Between the filter room and the blower of our oil mist collector we need a deck that lets 0.47 m³/s up to the fan and keeps hands out. With the filters removed, a 12 mm finger from below must not get through, even if it pushes.

The cabinet measures 480.6 × 454.6 mm inside. Positions are from its middle, y toward the door. The fan's inlet cone has a 164 mm throat and a 340 mm rim, 8 mm above the deck. A sponge ring, 266 mm outside and 246 inside, seals the rim to the deck and presses down with about 160 N.

The pressure below can be 1,800 Pa less than above. A gauge barb with M5 thread goes at x 190, y −30. The gauge's second tube passes at x 222, y −70 in a grommet for a 16 mm hole. Expect oily air and 300 a year.

Guard and deck can be one sheet: laser-cut slots leave bars in the deck itself, so nobody can leave the guard off. It is 2 mm galvanised DX51D with 20 mm rims turned up, welded into the cabinet and powder coated.

The slots are 8 mm wide, which stops a 12 mm finger. The bars between them are 3 mm wide and tied every 40 mm. Untied, a bar 240 mm long would yield 2 mm sideways under about 2 × 192 × 210,000 × 4.5 / 240³ = 26 N, and two neighbours could be spread far enough.

The slotted field is 240 mm across, just inside the sponge ring's 246 mm. It has about 0.03 m² open, so air passes at 0.47 / 0.03 = 16 m/s. Bars across only the 164 mm throat would double that speed.

The barb gets a 6.4 mm hole for a clinch nut, 19 mm outside the cone's rim.

The model, in CadQuery:

```python
"""Fan deck. Bars across its opening keep fingers from the wheel when the filters are out."""

import cadquery as cq

T = 1.2
T2 = 2
SIDES = (-1, 1)
WIDTH = 483
DEPTH = 457
IN_W = WIDTH - 2 * T
IN_D = DEPTH - 2 * T
CLINCH_HOLE = 6.4
DECK_RIM = 20
GUARD_D, GUARD_SLOT, GUARD_PITCH, GUARD_COUNT = 240, (37, 8), (40, 11), (6, 21)
LOW_TAP, HIGH_TAP = (190, -30), (222, -70)  # holes for the barb and for the second tube's grommet, as (x, y)
GROMMET_D = 16


def flange(edge, toward, length, height, t, leg):
    """A flange that starts at the middle of a sheet's edge."""
    bend = (
        cq.Workplane("YZ")
        .center(0, t / 2)
        .rect(length, t)
        .revolve(90, (0, 1.5 * t, 0), (-1, 1.5 * t, 0))
    )
    upright = cq.Workplane("XY", origin=(t, 0, 2 * t)).box(
        t, leg, height - 2 * t, centered=(False, True, False)
    )
    return bend.union(upright).rotate((0, 0, 0), (0, 0, 1), toward).translate((*edge, 0))


def tray(a, b, height, t):
    """A pan of outside sizes a x b."""
    # welds shut the corners; their beads are left off
    x, y = a - 4 * t, b - 4 * t
    p = cq.Workplane("XY").box(x, y, t, centered=(True, True, False))
    for s in SIDES:
        p = p.union(flange((s * x / 2, 0), 90 - 90 * s, y, height, t, leg=y + 2 * t - 0.4))
        p = p.union(flange((0, s * y / 2), 90 * s, x, height, t, leg=x + 2 * t - 0.4))
    return p


guard = (
    cq.Workplane("XY")
    .rarray(*GUARD_PITCH, *GUARD_COUNT)
    .rect(*GUARD_SLOT)
    .extrude(T2)
    .intersect(cq.Workplane("XY").circle(GUARD_D / 2).extrude(T2))
)

result = (
    tray(IN_W, IN_D, DECK_RIM, T2)
    .cut(guard)
    .moveTo(*LOW_TAP)
    .circle(CLINCH_HOLE / 2)
    .moveTo(*HIGH_TAP)
    .circle(GROMMET_D / 2)
    .cutBlind(T2)
)
```
